A wall switch needs a cover that hides its mounting frame and leaves four keys free. Sizes are in mm from the wall face (z = 0) and the switch's centre.

1. Outside 114 x 70, within 0.5, with no fixings visible from the front.
2. The frame's rim is 110.2 x 66.2 outside, 1.2 wide, with its top at z = 4.4. The cover may rest on it, on the 0.4 left flat along the inside of a 0.7 chamfer.
3. Four sprung barbs, 5.5 wide, stand on the rim's ends at x = ±18. Their tips are at y = ±55.9, their square backs at z = 1.8, and their ramps end at z = 3.6.
4. The keys fill 32.3 x 62.9 and reach z = 11.9. They should stand at least 2.5 proud.
5. A collar round the keys reaches z = 7.1.
6. Walls may be rough. A small screwdriver must get the cover off unharmed.
7. Dry rooms; 50,000 a year.

The face is all that people see, so I choose white polycarbonate from a polished mould. The mould parts at a crease 3.1 mm from the wall, and the edge leans back from it both ways, so the long sides carry no slide marks.

The face is 1.5 mm thick and crowned to z = 8.7, which leaves the keys 3.2 proud at their crests and 0.1 over the collar. The opening, 33.3 x 63.9, gives 0.5 round the keys.

Slots 7 mm wide in both ends take the barbs. They run from z = 1.7, 0.1 below the barbs' backs, up to the crease, and a slide at each end forms them. Eight small ribs land on the rim at 4.4 and set the height.

The skirt stops 0.5 short of the wall, so bumps don't keep the barbs from catching. Its inner edge is chamfered 0.4 to lead it on. An 8 mm notch at the bottom is for prying, but prying alone won't free the cover, as the barbs' backs are square. The slots go right through the skirt and are 1.4 high, so a screwdriver blade up to 1 mm thick can press the barbs in. Their tips at 55.9 must go in just over 0.6 to pass the skirt's inside at 55.3. Press in the lower two in turn while the notch lifts that end, then the upper two. The instructions must say so, since forcing the notch with the barbs caught can break them or the skirt.

CAD program (FreeCAD, mm):

```python
"""Faceplate."""

from math import radians, tan
import FreeCAD as App
import Part
from FreeCAD import Vector

DRAFT = 1
PLATE_H, PLATE_R, PLATE_EDGE = 114, 6, 0.8
PLATE_W, PLATE_WALL = 70, 1.5
CREASE, RIM, SHOULDER, CROWN = 3.1, 7.2, 8.3, 8.7  # heights over the wall
FRONT_LEAN, BACK_LEAN = 6, 3  # of the edge, each way from the crease
LAND_W, LAND_H = 37, 67  # the flat round the keys
SKIRT_W, SKIRT_H, SKIRT_R = 66.6, 110.6, 4.3  # inside
OPENING_W = 33.3  # as in a decorator plate
BEZEL = CROWN - PLATE_WALL
STANDOFF, LEAD_IN = 0.5, 0.4  # the skirt's edge stays clear of a rough wall
SNAP_X, SLOT_W, SLOT_Z = 18, 7, 1.7  # slots in both ends, in which the yoke's barbs catch
STOP_X, STOP_Y, RIB = 4, 30, 1
PRY_W, PRY_DEEP = 8, 1.5
KEYS, KEY_PITCH, KEY_GAP = 4, 15.8, 0.3
BEZEL_GAP = 0.5  # round the keys
OPENING_H = KEYS * KEY_PITCH - KEY_GAP + 2 * BEZEL_GAP
YOKE_RIM = 4.4


def corners(x, y):
    return [(i * x, j * y) for i in (-1, 1) for j in (-1, 1)]


def rounded_rect(w, h, r, z, x=0, y=0):
    a, b = w / 2 - r, h / 2 - r
    centres = [(a, b), (-a, b), (-a, -b), (a, -b)]
    arcs = [
        Part.makeCircle(r, Vector(x + i, y + j, z), Vector(0, 0, 1), 90 * n, 90 * n + 90)
        for n, (i, j) in enumerate(centres)
    ]
    edges = []
    for arc, following in zip(arcs, arcs[1:] + arcs[:1]):
        start, end = arc.Vertexes[-1].Point, following.Vertexes[0].Point
        edges += [arc, Part.makeLine(start, end)]
    return Part.Wire(edges)


def block(w, h, r, z0, z1, x=0, y=0, draft=DRAFT):
    """A block with corners of radius r that narrows from z0 to z1."""
    narrow = abs(z1 - z0) * tan(radians(draft))
    sections = [
        rounded_rect(w, h, r, z0, x, y),
        rounded_rect(w - 2 * narrow, h - 2 * narrow, r - narrow, z1, x, y),
    ]
    return Part.makeLoft(sections, True, True)


def lowest_face(shape):
    return min(shape.Faces, key=lambda face: face.CenterOfMass.z)


def plate_form(w, h, r, z0, lean, drop):
    """The faceplate's leaning edge from z0, and its crown lowered by drop."""
    top = RIM - drop
    narrow = (top - z0) * tan(radians(lean))
    rim = Vector(w - 2 * narrow, h - 2 * narrow, r - narrow)
    land = Vector(LAND_W, LAND_H, 2)
    sections = [
        rounded_rect(size.x, size.y, size.z, z - drop)
        for size, z in ((rim, RIM), ((rim + land) * 0.5, SHOULDER), (land, CROWN))
    ]
    crown = Part.makeLoft(sections, True, False, False, 8)
    form = crown.fuse(block(w, h, r, z0, top, draft=lean))
    rim_edges = [e for e in form.Edges if abs(e.CenterOfMass.z - top) < 0.01]
    return form.makeFillet(PLATE_EDGE, rim_edges)


def plate_room():
    return plate_form(SKIRT_W, SKIRT_H, SKIRT_R, 0, DRAFT, PLATE_WALL)


back = block(PLATE_W, PLATE_H, PLATE_R, CREASE, STANDOFF, draft=BACK_LEAN)
back = back.makeFillet(PLATE_EDGE, lowest_face(back).Edges)
plate = (
    plate_form(PLATE_W, PLATE_H, PLATE_R, CREASE, FRONT_LEAN, 0)
    .fuse(back)
    .cut(plate_room())
)
skirt_edge = min(lowest_face(plate).Wires, key=lambda wire: wire.Length).Edges
plate = plate.makeChamfer(LEAD_IN, skirt_edge)
plate = plate.cut(block(OPENING_W, OPENING_H, 1, BEZEL, CROWN, draft=0))
for x, y in corners(SNAP_X, PLATE_H / 2):
    plate = plate.cut(
        Part.makeBox(
            SLOT_W,
            4 * PLATE_WALL,
            CREASE - SLOT_Z,
            Vector(x - SLOT_W / 2, y - 2 * PLATE_WALL, SLOT_Z),
        )
    )
# ribs that land on the yoke's rim
for x, y in corners(SKIRT_W / 2 - 0.5, STOP_Y):
    plate = plate.fuse(block(2, RIB + 0.1, 0.2, RIM - 1, YOKE_RIM, x, y))
for x, y in corners(STOP_X, SKIRT_H / 2 - 0.5):
    plate = plate.fuse(block(RIB + 0.1, 2, 0.2, RIM - 1, YOKE_RIM, x, y))
# pry notch
plate = plate.cut(
    Part.makeBox(
        PRY_W,
        4 * PLATE_WALL,
        PRY_DEEP,
        Vector(-PRY_W / 2, -PLATE_H / 2 - 2 * PLATE_WALL, 0),
    )
)

result = plate
Part.show(result)
```
